- Keeps the spray of a robot's front left wheel off its decks and side wall, and closes the gap toward the rear wheel.
- Datum: the axle's centre on the wall's outer face; x forward, y outward, z up.
- Tyre: radius 175, from y = 11 to 85. The rear tyre is the same, at x = -420.
- The wall has M5 threads at (x, z) = (0, 174), (138, 126.7) and (-154.5, 103).
- A box on the wall spans x = -164 to -256; its underside is at z = 119 and it stands 44 out.
- The rear wheel's guard ends at x = -229, z = 68, rising rearward at 55 degrees. The two should meet.
- Mud, stones and rain; wheels turn at 60 rpm.
- 60 a year.

One strip of 2 mm sheet can follow the tyre, duck under the box and meet the rear guard, so nothing needs welding. At 60 a year it is laser-cut, flanged, and bent in small steps on a press brake at three places. The tail is too short to rest on the die, so the strip is cut 15 mm longer there and trimmed after the bend; the model lacks this extra length.

The top is flat for 144 mm and clears the tyre by 9 mm. Two shoulders of 73 mm inside radius turn it down by 55 degrees, and the legs stay at least 20 mm off the tread. The front leg is 50 mm long. The rear one runs 108 mm, passes the box's lower corner with about 5 mm to spare, and turns up again through a valley of 18 mm radius. A 4 mm tail ends half a millimetre from the rear guard.

A 20 mm flange along the wall takes one screw on each flat. It is interrupted at the bends, where it would otherwise buckle or, in the valley, tear. If the sheet ended there in line with the start of the flange's bend, its edge would stand 4 mm off the wall along nearly half the guard's length, and spray could pass up the wall. So between the flanges the edge runs out to 0.5 mm from the wall. A relief cut 2 mm wide at each end of a flange lets it bend freely; these six cuts stay open, 2 by 4 mm each. The guard reaches 82 mm out, so the tyre's outer 3 mm stay uncovered. Black powder protects it.

The part in CadQuery (millimetres):

```python
"""Front left mudguard."""

from math import cos, radians, sin
import cadquery as cq

CLEAR = {2.5: 2.9, 3: 3.4, 4: 4.5, 5: 5.5, 6: 6.6, 8: 9}  # ISO 273 clearance holes
SKIN = 2
BEND_R = {SKIN: 2}
HALF_W = 210
GUARD_TOP, GUARD_FLAT, GUARD_R, GUARD_ANGLE, GUARD_OUT, GUARD_SHORT, GUARD_LIP, VALLEY_R, VALLEY_TAIL = 186, 72, 73, 55, 292, 50, 20, 18, 4
GUARD_GAP, RELIEF = 0.5, 2  # from the sheet's edge to the wall, and the width of the cuts beside each flange
AXLE_X = 210

S, C = sin(radians(GUARD_ANGLE)), cos(radians(GUARD_ANGLE))
S_HALF, C_HALF = sin(radians(GUARD_ANGLE / 2)), cos(radians(GUARD_ANGLE / 2))
GUARD_LONG = (AXLE_X - GUARD_FLAT - (GUARD_R + SKIN + VALLEY_R) * S) / C  # down to the valley between the wheels
BEND_Z = GUARD_TOP - SKIN - GUARD_R  # the axes of the two bends beside the top
VALLEY_Z = BEND_Z + (GUARD_R + SKIN + VALLEY_R) * C - GUARD_LONG * S

width = GUARD_OUT - HALF_W - GUARD_GAP


def side_line(height):
    """The sheet's side view at a height above its underside, from the short leg's end to the valley's tail."""
    r, v = GUARD_R + height, VALLEY_R + SKIN - height
    return [
        (GUARD_FLAT + r * S + GUARD_SHORT * C, BEND_Z + r * C - GUARD_SHORT * S),
        (GUARD_FLAT + r * S, BEND_Z + r * C),
        (GUARD_FLAT + r * S_HALF, BEND_Z + r * C_HALF),
        (GUARD_FLAT, BEND_Z + r),
        (-GUARD_FLAT, BEND_Z + r),
        (-GUARD_FLAT - r * S_HALF, BEND_Z + r * C_HALF),
        (-GUARD_FLAT - r * S, BEND_Z + r * C),
        (-AXLE_X + v * S, VALLEY_Z - v * C),
        (-AXLE_X, VALLEY_Z - v),
        (-AXLE_X - v * S, VALLEY_Z - v * C),
        (-AXLE_X - v * S - VALLEY_TAIL * C, VALLEY_Z - v * C + VALLEY_TAIL * S),
    ]


def leg_plane(end, length):
    """The cross-section halfway down a leg, at the wall: x points outward from the wall, y out of the sheet's upper face."""
    x = end * (GUARD_FLAT + GUARD_R * S + length / 2 * C)
    z = BEND_Z + GUARD_R * C - length / 2 * S
    return cq.Plane(origin=(x, 0, z), xDir=(0, 1, 0), normal=(C, 0, -end * S))


def wall_flange(body, plane, length):
    """A flange along the wall, with a relief cut at each end."""
    bend = BEND_R[SKIN] + SKIN
    k = sin(radians(45))
    relief = cq.Workplane(plane).rect(2 * bend, 4 * SKIN).extrude(length / 2 + RELIEF, both=True)
    flange = (
        cq.Workplane(plane)
        .moveTo(bend, SKIN)
        .threePointArc((bend - bend * k, SKIN - bend + bend * k), (0, SKIN - bend))
        .lineTo(0, SKIN - GUARD_LIP)
        .lineTo(SKIN, SKIN - GUARD_LIP)
        .lineTo(SKIN, SKIN - bend)
        .threePointArc((bend - BEND_R[SKIN] * k, SKIN - bend + BEND_R[SKIN] * k), (bend, 0))
        .close()
        .extrude(length / 2, both=True)
    )
    return body.cut(relief).union(flange)


# a front guard runs on round the valley
outline = cq.Workplane("XZ").workplane(offset=-GUARD_GAP).moveTo(*side_line(0)[0])
for line in (side_line(SKIN), side_line(0)[::-1]):
    outline = (
        outline.lineTo(*line[0])
        .lineTo(*line[1])
        .threePointArc(line[2], line[3])
        .lineTo(*line[4])
        .threePointArc(line[5], line[6])
        .lineTo(*line[7])
        .threePointArc(line[8], line[9])
        .lineTo(*line[10])
    )
guard = outline.close().extrude(-width)

top = cq.Plane(origin=(0, 0, GUARD_TOP - SKIN), xDir=(0, 1, 0), normal=(1, 0, 0))
flanges = [
    (top, 2 * GUARD_FLAT),
    (leg_plane(1, GUARD_SHORT), GUARD_SHORT),
    (leg_plane(-1, GUARD_LONG), GUARD_LONG),
]
for plane, length in flanges:
    guard = wall_flange(guard, plane, length - 12)

screws = [plane.toWorldCoords((0, SKIN - 12, 0)) for plane, length in flanges]
guard = guard.cut(
    cq.Workplane("XZ").pushPoints([(p.x, p.z) for p in screws]).circle(CLEAR[5] / 2).extrude(-SKIN)
)

result = guard
```
